- Long outer bar of a vacuum gripper's frame. Datum: middle of its length, lower edge; sizes in mm.
- Ends: end bars 1200 apart, M6 screws at heights 10 and 58.
- Inside: ties at x = ±475, height 50, M8.
- Outside: cup holders at x = ±139 and ±389, M5 pairs 22 apart at height 30; edge stops at ±434, M6 pairs 24 apart at height 42.
- Top edge: finger cylinders at x = -530, 0 and 530, M6 pairs 44 apart; a sensor at 200, M5.
- Lower edge: skirts at x = -264, 0 and 264, M5 pairs 170 apart.
- Load: half a 30 kg blank in a 12 m/s² stop, 327 N, between the ties.
- The gripper is lifted and turned, so mass counts.
- 120 a year.

The units sit on both edges and the outer face, so a flat bar on edge suits them all. I laser-cut it from 12 mm 6061-T6, 70 high and 1200 long, then drill and tap it. Twelve millimetres leaves 3 mm beside an M6 thread in the edge.

Four windows, 34 high with R10 corners, save about 0.5 kg of 2.7. They lie where no holder is fixed. They also stop at x = ±32, because the M6 threads at ±22 are drilled 20 mm deep and only 19 mm remains above a window. The M5 holes in the lower edge are 13.4 mm deep, within the 17 mm left there.

Strength is no issue. With 327 N at the middle of the 950 mm between ties, the moment is 78 N m. Even with a window's section there, that gives 78,000 / 8,400 = 9 N/mm². The long windows are worse, because the shear of 164 N also bends the strips above and below them. Halfway along such a window the moment is 35 N m, which gives 35,000 / 8,400 = 4 N/mm². The upper strip, 19 mm high, takes 58% of the shear over half the window's 174 mm, which adds 8,300 / 720 = 12 N/mm² at the window's end. The sum, 16 N/mm², is still far below the 240 N/mm² or so at which 6061-T6 yields.

CAD program (CadQuery, mm):

```python
"""Side bar."""

import cadquery as cq

RIGHT = (1, 0, 0)
LEFT = (-1, 0, 0)
BACK = (0, 1, 0)
FRONT = (0, -1, 0)
UP = (0, 0, 1)


def seat(origin, z=UP, x=RIGHT):
    """A mounting face: its origin, its outward normal and its x direction."""
    return cq.Workplane(cq.Plane(origin=origin, xDir=x, normal=z))


def pair(dx, x=0, y=0):
    return [(x - dx / 2, y), (x + dx / 2, y)]


THREAD_PITCH = {3: 0.5, 4: 0.7, 5: 0.8, 6: 1, 8: 1.25, 10: 1.5, 12: 1.75}
TAP_DRILL = {3: 2.5, 4: 3.3, 5: 4.2, 6: 5, 8: 6.8, 10: 8.5, 12: 10.2}
CLEARANCE = {3: 3.4, 4: 4.5, 5: 5.5, 6: 6.6, 8: 9, 10: 11, 12: 13.5}
BAR_L = 1200
BAR_H = 70
BAR_T = 12
FRAME_Y = 355
BAR_FACE = seat((0, 0, 0))
BAR_EDGE, BAR_SOLE = seat((0, BAR_H, -BAR_T / 2), BACK), seat((0, 0, -BAR_T / 2), FRONT)
BAR_END_Y = (10, 58)
SLOT_Y, SLOT_H = 34, 34
SIDE_SLOTS = [(-346, -172), (-92, -32), (32, 92), (172, 346)]
SIDE_CUPS = (-389, -139, 139, 389)
HOLDER_H = 20
HOLDER_SCREW = 5
HOLDER_SCREWS = pair(22)
HOLDER_Y = 20
CROSS_X = 475
CROSS_W = 40
CROSS_SCREWS = pair(2 * CROSS_X, 0, BAR_H - CROSS_W / 2)
GUIDE_INSET = 18
SIDE_GUIDE_L = 206
SIDE_GUIDES = (-264, 0, 264)
EDGE_STOP_X = 434
EDGE_STOP_Y = 42
EDGE_STOP_SCREWS = pair(24)
CYLINDER_X = (-530, 0, 530)
CYLINDER_Y = 408
CYLINDER_PLATE_SCREWS = pair(44, 0, CYLINDER_Y - FRAME_Y + BAR_T / 2)
SIDE_SENSOR_X = 200


def holes(body, d, points):
    return body.copyWorkplane(BAR_FACE).pushPoints(points).hole(d, BAR_T)


def tapped(body, d, depth, points, on):
    """Blind threads down from a face, drilled three pitches deeper."""
    return (
        body.copyWorkplane(on)
        .pushPoints(points)
        .cboreHole(TAP_DRILL[d], d, depth, depth + 3 * THREAD_PITCH[d])
    )


def frame_bar(length, slots, cups):
    """A flat bar on edge with lightening windows and the threads for its cup holders; z = 0 is its outer face."""
    body = cq.Workplane("XY").center(0, BAR_H / 2).rect(length, BAR_H).extrude(-BAR_T)
    for x0, x1 in slots:
        window = (
            cq.Workplane("XY")
            .center((x0 + x1) / 2, SLOT_Y)
            .rect(x1 - x0, SLOT_H)
            .extrude(-BAR_T)
            .edges("|Z")
            .fillet(10)
        )
        body = body.cut(window)
    y = HOLDER_Y + HOLDER_H / 2
    return holes(body, HOLDER_SCREW, [(x + dx, y) for x in cups for dx, _ in HOLDER_SCREWS])


def long_bar(slots, cups):
    body = frame_bar(BAR_L, slots, cups)
    body = holes(body, CLEARANCE[8], CROSS_SCREWS)
    for way in (LEFT, RIGHT):
        end = seat((way[0] * BAR_L / 2, 0, -BAR_T / 2), way, BACK)
        body = tapped(body, 6, 16, [(way_y, 0) for way_y in BAR_END_Y], end)
    return body


def guide_screws(length):
    return pair(length - 2 * GUIDE_INSET)


bar = long_bar(SIDE_SLOTS, SIDE_CUPS)
bar = tapped(bar, 5, 11, [(x + dx, 0) for x in SIDE_GUIDES for dx, _ in guide_screws(SIDE_GUIDE_L)], BAR_SOLE)
bar = holes(bar, 6, [(x + dx, EDGE_STOP_Y) for x in (-EDGE_STOP_X, EDGE_STOP_X) for dx, _ in EDGE_STOP_SCREWS])
bar = tapped(bar, 6, 17, [(x + dx, 0) for x in CYLINDER_X for dx, _ in CYLINDER_PLATE_SCREWS], BAR_EDGE)
bar = tapped(bar, 5, 12, [(SIDE_SENSOR_X, 0)], BAR_EDGE)

result = bar
```
